Two supports in each oven, 4,000 a year, carry a hot vacuum vessel over the cabinet's floor. Each lies in line with two feet, 30 and 350 mm behind the cabinet's front, whose nuts and screws stand 7 above the floor; the vessel's pads, 22 wide, slide in along it from the rear with their underside 14 above the floor, until a 4.2 mm tapping screw at 42 back stops the front one. M5 screws from below then hold the pads at 62 and 232 back, while heat moves the vessel 0.6 sideways, and with vessel and load each pad presses with (21 + 30) × 9.81 / 4 = 125 N; beside the support's axis 26 are free on one side and 27 on the other, and lengthwise the floor is free from 7 to 378.

The vessel's weight has to reach the feet without bending the thin floor, over nuts that are in the way. A hat section bridges them: 14 high, it leaves 13 inside, over screws that stand up 7. It is laser-cut from 1 mm DC01 steel, folded four times, spot-welded by its brims and powder-coated with the cabinet.

With 125 N at 62 and 232 back, between feet at 30 and 350, the moment is 10.8 N m at the rear screw. The section modulus there, less the hole, is about 300 mm³: 36 MPa. A flat strip of 50 × 1 has 8 mm³ and would fold.

The crown is 28 wide, of which 23 are flat, so a pad of 22 is borne over its whole width as it slides in. The brims make it 50 wide, 1 inside the tighter limit. Holes of 6.6 give an M5 screw 0.8 to each side, more than the 0.6 that the vessel moves. The stop screw has a pilot of 3.2. The length is 360.

The model, in CadQuery:

```python
"""Base channel.

y runs to the rear from the middle of its length, 190 behind the cabinet's front; z = 0 is the floor.
"""

import cadquery as cq

DEPTH = 380
SHEET, BEND_R = 1, 1.5
PILOT = 3.2
CLEAR_6 = 6.6
CHANNEL_W, CHANNEL_TOP, CHANNEL_H, CHANNEL_L = 50, 28, 14, 360
RIB_T = 3
FIRST_HOOP, HOOPS, RIB_PITCH = 45, 3, 85
HOOP_Y = [FIRST_HOOP + k * RIB_PITCH for k in range(HOOPS)]
CRADLE_HOLE = 14
PAD_NOSE = 20
CRADLE_Y = (HOOP_Y[0] + RIB_T, HOOP_Y[-1] + RIB_T)
LOCATOR_Y = CRADLE_Y[0] + CRADLE_HOLE - PAD_NOSE

brim, crown = CHANNEL_W / 2, CHANNEL_TOP / 2 - SHEET
high = CHANNEL_H - SHEET
under = [(-brim, 0), (-crown, 0), (-crown, high), (crown, high), (crown, 0), (brim, 0)]
over = [
    (brim, SHEET),
    (crown + SHEET, SHEET),
    (crown + SHEET, CHANNEL_H),
    (-crown - SHEET, CHANNEL_H),
    (-crown - SHEET, SHEET),
    (-brim, SHEET),
]
# bend corners as (distance from the middle, height)
inner = [(crown, high), (crown + SHEET, SHEET)]
outer = [(crown, 0), (crown + SHEET, CHANNEL_H)]


def at_corner(corners):
    """Filter for the lengthwise edges that run through the given corners."""
    return lambda e: any(
        abs(abs(e.Center().x) - x) < 0.01 and abs(e.Center().z - z) < 0.01 for x, z in corners
    )


channel = (
    cq.Workplane("XZ", origin=(0, CHANNEL_L / 2, 0))
    .polyline(under + over)
    .close()
    .extrude(CHANNEL_L)
)
channel = channel.edges("|Y").filter(at_corner(inner)).fillet(BEND_R)
channel = channel.edges("|Y").filter(at_corner(outer)).fillet(BEND_R + SHEET)

result = (
    channel.faces(">Z")
    .workplane(origin=(0, 0, CHANNEL_H))
    .pushPoints([(0, y + CRADLE_HOLE - DEPTH / 2) for y in CRADLE_Y])
    .hole(CLEAR_6)  # wide, as the hot vessel grows 0.6 to each side
    .faces(">Z")
    .workplane(origin=(0, 0, CHANNEL_H))
    .pushPoints([(0, LOCATOR_Y - DEPTH / 2)])
    .hole(PILOT)
)
```
